Between the top of a heater's well and the housing above it there is an open gap, and a spill must not get through. Design the seal.

The well's rim is a level plastic edge. Outside it measures 160.7 x 103.2 mm with corners of about 4 mm, and its flat top is about 1.6 mm wide. Flat housing undersides lie 2.3 mm above the rim. They begin 1.3 mm inside the rim's outer edge at the ends and 0.6 mm inside it along the sides, and stay flat for at least 2.9 mm outside it. Insulation stands against the outside of the well's wall, up to 3 mm below the rim.

The housing is in three pieces, which slide on lengthwise over the seal, so it must neither roll off nor block them. It must also take up a few tenths of a millimetre in height. The rim gets hot from a well at 120 °C and is wiped with ethanol. Volume: 3,000 a year.

A solid strip in a 2.3 mm gap would be dragged off by the sliding housing. A thin lip can bend instead, so I mould a profiled silicone ring.

The lip is 0.7 to 0.85 mm thick and leans toward the well. Free, it stands 3.1 mm above the rim, and stretched on 3.04 mm; the housing bends it down by 0.7 mm, which covers the few tenths of error in height. Its tip lies 2 mm outside the rim's edge, under the flat part of the housing.

Two features hold the ring. A ledge reaches 0.9 mm over the rim's top and sets the height, and a skirt hangs 2.5 mm down outside, 1.4 mm thick at its lower edge and 3.8 mm near the top. The ring is moulded 4 % smaller than the rim, 154 x 99 mm inside the skirt, so it is stretched on and grips without glue, cold or hot. A ring only 0.2 mm small on each side would grip just a cold rim: its stretch is 1.3 mm in 520 mm, or 0.24 %, and silicone outgrows the rim by about 0.022 % per kelvin, so it is slack once it is 11 K warmer. Of the 4 %, 100 K use up about 2.2 %, and the rest covers the moulding's tolerance and set.

The mould parts at the ring's outer edge, which keeps flash off the lip's tip, where it would leak.

The model, in CadQuery:

```python
"""Rim seal. Closes the well against the housing's three pieces. Drawn free, with z = 0 at the rim's top; they bend its lip down by 0.7, and slide over it as they go on."""

import math
import cadquery as cq

WELL_X = 77.75
WELL_Y = 49
WELL_R = 1.5
LINER_Z = 17
FLANGE_T = 2.5
LINER_WALL = 3
LINER_DRAFT = 0.5
RIM_TOP = 67
RIM_SEAL = [(-0.9, 0), (0, 0), (0, -2.5), (1.4, -2.5), (3.8, -0.3), (3.8, 0.9), (2, 3.1), (1.4, 2.7), (2.7, 0.9), (-0.9, 0.6)]
RIM_GRIP = 0.04  # moulded smaller than the rim by this share, to grip it hot as well


def tan(degrees):
    return math.tan(math.radians(degrees))


FLANGE_TOP = LINER_Z + FLANGE_T
RIM_THIN = (RIM_TOP - FLANGE_TOP) * tan(LINER_DRAFT)

out = LINER_WALL - RIM_THIN
free = 1 - RIM_GRIP
x, y = free * (WELL_X + out), free * (WELL_Y + out)
flat_x, flat_y = free * (WELL_X - WELL_R), free * (WELL_Y - WELL_R)

rim = (
    cq.Workplane("XY")
    .moveTo(x, -flat_y)
    .lineTo(x, flat_y)
    .tangentArcPoint((flat_x, y), relative=False)
    .lineTo(-flat_x, y)
    .tangentArcPoint((-x, flat_y), relative=False)
    .lineTo(-x, -flat_y)
    .tangentArcPoint((-flat_x, -y), relative=False)
    .lineTo(flat_x, -y)
    .tangentArcPoint((x, -flat_y), relative=False)
    .close()
)

ring = (
    cq.Workplane("XZ", origin=(x, -flat_y, 0))
    .polyline(RIM_SEAL)
    .close()
    .sweep(rim, transition="transformed")
)

result = ring
```
